- Encloses a gas valve at 200 °C on an instrument's deck, and holds an insulating lining at least 4 mm thick.
- Datum: valve axis on the deck's top; y to the rear.
- Valve body: 40 x 40, from z = 20 to 58. Behind it a heated block, 16 wide, reaches y = 51, and its screw heads y = 54. In front an 8 mm gland runs at z = 37.5 into a cold box whose wall is at y = -37.
- Through the top: a 12 mm stem collar on the axis, 8 mm spacers at x = ±12, and a 12 mm heated tube at y = 44.
- Through the sides, screwed in last: fittings 9.3 across, on the left at z = 29.5 and 41.5, on the right at 37.5.
- A shelf lies above at z = 70. Its pillars, 8 across, stand at x = ±47, y = -24 and 63.
- The deck has 3.4 mm holes at (±39.5, ±10). The leads of the valve's heater, cut-out and thermocouple come up through it under the cover, at x = ±18, y = 42.
- It must lift off upwards. 200 a year.

The cover has to drop over a finished valve, so it is a folded hood with an open bottom. Its front is open too, because the gland passes there; it ends at y = -34, 3 mm from the cold box.

I choose 1.5 mm stainless 304: it stands the heat bare and conducts poorly. Laser cutting and folding suit 200 a year.

Inside it is 61 wide, 10.5 more than the valve on each side, which takes the lining and an air gap. The top is at 65, 5 under the shelf. The rear wall's outer face is at y = 60, which leaves 4.5 for the lining behind the heated block's screw heads.

A 38 x 14 slot in the top passes stem and spacers together, and a 16 mm hole clears the heated tube by 2 all round. A 12 x 24 slot on the left and a 12 mm hole on the right let the fittings be screwed in afterwards. Two feet turn outwards to x = ±44 for the deck's screws and lie between the pillars.

The rear wall has no holes. Nothing passes there, as the leads come up through the deck, and the lining would cover them.

The part in CadQuery (millimetres):

```python
"""Valve housing. Shuts in the valve, the heated block behind it and the gland; the cold box stands before its open front."""

import cadquery as cq

SIDES = (-1, 1)
CLEAR = {3: 3.4, 4: 4.5, 5: 5.5}
TRAP_Z = 37.5
VALVE_Y = 324
VALVE_STROKE = 4
VALVE_PORTS = {name: TRAP_Z + VALVE_STROKE * k for name, k in (("split", 0), ("link", 1), ("bypass", -2), ("line", -1))}  # the gland's is in front
HOUSING_HALF = 32
HOUSING_TOP = 65
HOUSING_T = 1.5
HOUSING_Y = (-34, 60)
BOOT_SPAN = VALVE_PORTS["link"] - VALVE_PORTS["bypass"]
HOUSING_SCREWS = [(39.5 * s, VALVE_Y + 10 * e) for s in SIDES for e in SIDES]
COLLAR_Y = 368
LINE_TAIL_D = 12
REACH = 9


def block(low, high, bends, r):
    """A box between two corners, with its bends rounded."""
    size = [b - a for a, b in zip(low, high)]
    return cq.Workplane("XY", origin=low).box(*size, centered=False).edges(bends).fillet(r)


def valve_openings(body, wide):
    """The ways out, for the stem and its spacers, the heated tube and the fittings; the tube's hole is larger than the tube by wide."""
    roof = cq.Workplane("XY", origin=(0, 0, HOUSING_TOP))
    stem = roof.slot2D(38, 14).extrude(REACH, both=True)
    tube = roof.center(0, COLLAR_Y - VALVE_Y).circle((LINE_TAIL_D + wide) / 2).extrude(REACH, both=True)
    boots = (
        cq.Workplane("YZ", origin=(-HOUSING_HALF, 0, VALVE_PORTS["link"] - BOOT_SPAN / 2))
        .slot2D(BOOT_SPAN + 12, 12, 90)
        .extrude(REACH, both=True)
    )
    split = cq.Workplane("YZ", origin=(HOUSING_HALF, 0, TRAP_Z)).circle(12 / 2).extrude(REACH, both=True)
    return body.cut(stem).cut(tube).cut(boots).cut(split)


x, top, skirt, (front, rear) = HOUSING_HALF - HOUSING_T, HOUSING_TOP - HOUSING_T, 4, HOUSING_Y
bend = 2 * HOUSING_T

# Side walls and roof
end = rear - bend - 1
hood = block((-HOUSING_HALF, front, skirt), (HOUSING_HALF, end, HOUSING_TOP), "|Y and >Z", bend).cut(
    block((-x, front, skirt), (x, end, top), "|Y and >Z", HOUSING_T)
)

# Feet
foot = block((x, -19, 0), (44, 20, 2 * skirt), "|Y and <X and <Z", bend).cut(
    block((HOUSING_HALF, -19, HOUSING_T), (44, 20, 2 * skirt), "|Y and <X and <Z", HOUSING_T)
)

# Rear wall, folded down from the roof
half = x - HOUSING_T
back = block((-half, 0, skirt), (half, rear, HOUSING_TOP), "|X and >Y and >Z", bend).cut(
    block((-half, 0, skirt), (half, rear - HOUSING_T, top), "|X and >Y and >Z", HOUSING_T)
)

housing = hood.union(foot).union(foot.mirror("YZ")).union(back)
housing = valve_openings(housing, 4)
screws = (
    cq.Workplane("XY", origin=(0, -VALVE_Y, 0))
    .pushPoints(HOUSING_SCREWS)
    .circle(CLEAR[3] / 2)
    .extrude(REACH, both=True)
)

result = housing.cut(screws)
```
